We need the walls of an outdoor equipment cabinet that hangs on a pole and holds about 8 kg of battery and electrics. Make 1,000 a year.

Datum: bottom edge of the back's outer face, mid-width. Sizes in mm.
- Floor, roof and door suit a body 300 wide and 150 deep. The roof's underside is 388 up at the back, 410 up at a ridge 127 forward, and 399 up at the front.
- The door's seal needs a flat land at both sides of the opening, from 6 inward, at least 10 wide. It presses with about 60 N in all. The opening must pass a battery pack 219 wide.
- Back: M8 U-bolts at ±42, 77 and 292 up; gear-plate posts at -113 and 97, 194 and 334 up.
- Right wall (forward, up): circuit board M4 at 23 and 113, 192 and 246; latches M4 at 94 and 112, 71 and 297.
- Left wall: hinges M4 at 139.75 forward, 52, 82, 287 and 317 up; stop button 22 mm at (112, 222); lamp 16 mm at (82, 322).

Rain, and air from -35 to 65 °C.

Back, sides and door posts come from one piece of 1.2 mm DC01 steel. Separate panels would put welded seams at the rear corners, where rain runs down. The blank is about 627 x 410 mm, and four 90° bends close it to 300 x 150 mm.

The front edges turn in by 18 mm. These posts give the seal its land and stiffen the free edges, and they leave an opening 264 mm wide for the 219 mm battery pack.

The top edges are cut close to the roof's two slopes, so the roof lies on them for welding. They stay level across the front bends, and just behind these the roof stands up to 1.7 mm clear. That is too wide to weld in 1.2 mm sheet, whose edge would burn back, so the outline must change: from the ridge it must fall at the roof's 26° to 400 mm up where the bend starts, and to 399 mm across the bend. That leaves a few tenths for the weld to fill there.

All holes are laser-cut in the flat, which places those in three walls in one setting. Hinge holes are 5.4 mm for pressed-in nuts and post holes 7.1 mm, because 1.2 mm of steel is too thin to hold an M4 thread. The posts are bent first and the back corners last. The outline's edges are broken by 0.3 mm, so that the powder coat covers them.

The part in CadQuery (millimetres):

```python
"""Cabinet shell, lying on its back: from the datum, x runs to the right wall, y up and z forward. The constants count from the pole's axis and foot."""

import math
import cadquery as cq

POLE_D = 76
EDGE_BREAK = 0.3
CAB_W, CAB_T, CAB_Z = 300, 1.2, 538
CAB_BACK, CAB_FRONT, CAB_LIP = -48, -198, 18
DOOR_GAP = 1.5
ROOF_BACK = -42
ROOF_Z = 926
ROOF_TOP = 135
ROOF_RISE = 10
ROOF_FALL = 26
RAIL_LEVELS = (830, 615)
U_BOLT_X = POLE_D / 2 + 4
LATCH_LEVELS = (835, 609)
LATCH_SCREW_YS = (-160, -142)
STOP_AT = (-160, 760)
LAMP_AT = (-130, 860)
HINGE_LEVELS, HINGE_PITCH, HINGE_REACH = (840, 605), 30, (7, 11)
CONTROL_AT = (-116, 757)
CONTROL_PITCH = (90, 54)
GEAR_AT = (-8, 802)
GEAR_POST_PITCH = (210, 140)
CLEAR = {3: 3.4, 4: 4.5, 5: 5.5, 6: 6.6, 8: 9, 10: 11}
CLINCH_HOLE = 5.4
STANDOFF_D = {3: 4.2, 4: 7.1}


def sin(degrees):
    return math.sin(math.radians(degrees))


def cos(degrees):
    return math.cos(math.radians(degrees))


def tan(degrees):
    return math.tan(math.radians(degrees))


def grid(pitch, centre=(0, 0)):
    return [(centre[0] + i * pitch[0] / 2, centre[1] + j * pitch[1] / 2) for i in (-1, 1) for j in (-1, 1)]


def k_factor(radius, t):
    return 0.38 if radius <= t else 0.43 if radius <= 3 * t else 0.5


def allowance(t, angle=90, radius=None):
    radius = radius or t
    return math.radians(abs(angle)) * (radius + k_factor(radius, t) * t)


def setback(t, angle=90):
    """From a bend line to the outer corner of the bend."""
    return 2 * t * tan(abs(angle) / 2) - allowance(t, angle) / 2


RIDGE_Y, RIDGE_Z = ROOF_BACK - ROOF_TOP * cos(ROOF_RISE), ROOF_Z + ROOF_TOP * sin(ROOF_RISE)
HINGE_Y = CAB_FRONT - DOOR_GAP / 2
CONTROL_SCREWS = grid(CONTROL_PITCH, CONTROL_AT)
GEAR_POSTS = grid(GEAR_POST_PITCH, GEAR_AT)
U_BOLT_ENDS = [(x, z) for z in RAIL_LEVELS for x in (-U_BOLT_X, U_BOLT_X)]
LATCH_SCREWS = [(y, z) for z in LATCH_LEVELS for y in LATCH_SCREW_YS]
HINGE_SCREW_ZS = [z + k * HINGE_PITCH / 2 for z in HINGE_LEVELS for k in (-1, 1)]


def under_roof(y):
    """Height of the roof's underside above the cabinet's bottom."""
    angle = ROOF_RISE if y > RIDGE_Y else ROOF_FALL
    return RIDGE_Z - abs(y - RIDGE_Y) * tan(angle) - CAB_T / cos(angle) - CAB_Z


def on_back(points):
    return [(x, z - CAB_Z) for x, z in points]


def on_side(points):
    return [(z - CAB_Z, CAB_BACK - y) for y, z in points]


def holes(wall, points, d):
    """Cutters for round holes through one wall."""
    return wall.pushPoints(points).circle(d / 2).extrude(2 * CAB_T, both=True)


def has_thickness_edge(face):
    return any(abs(edge.Length() - CAB_T) < 0.001 for edge in face.Edges())


t = CAB_T
depth = CAB_BACK - CAB_FRONT
low, high = under_roof(CAB_BACK), under_roof(CAB_FRONT)
level = 2 * t + setback(t)  # the top edge runs level past each bend

# Side view: height, then depth from the back
side = [
    (0, 0),
    (low, 0),
    (low, level),
    (under_roof(RIDGE_Y) - 0.1, CAB_BACK - RIDGE_Y),
    (high, depth - level),
    (high, depth),
    (0, depth),
]
body = cq.Workplane("YZ").polyline(side).close().extrude(CAB_W / 2, both=True).edges("|Y").fillet(2 * t)

# Hollow inside and door opening between the posts
inside = (
    cq.Workplane("XY", origin=(0, 0, depth / 2))
    .box(CAB_W - 2 * t, 1000, depth - 2 * t)
    .edges("|Y")
    .fillet(t)
)
opening = cq.Workplane("XY", origin=(0, 0, depth)).box(CAB_W - 2 * CAB_LIP, 1000, 10)
body = body.cut(inside).cut(opening)

# Break both long edges of every sheared rim
body = (
    body.faces()
    .filter(has_thickness_edge)
    .edges()
    .filter(lambda edge: abs(edge.Length() - CAB_T) > 0.001)
    .chamfer(EDGE_BREAK)
)

back = cq.Workplane("XY")
right = cq.Workplane("YZ", origin=(CAB_W / 2, 0, 0))
left = cq.Workplane("YZ", origin=(-CAB_W / 2, 0, 0))
hinge_screws = [(HINGE_Y + HINGE_REACH[1], z) for z in HINGE_SCREW_ZS]

result = (
    body.cut(holes(back, on_back(U_BOLT_ENDS), CLEAR[8]))
    .cut(holes(back, on_back(GEAR_POSTS), STANDOFF_D[4]))
    .cut(holes(right, on_side(CONTROL_SCREWS + LATCH_SCREWS), CLEAR[4]))
    .cut(holes(left, on_side(hinge_screws), CLINCH_HOLE))
    .cut(holes(left, on_side([STOP_AT]), 22.3))
    .cut(holes(left, on_side([LAMP_AT]), 16.2))
)
```
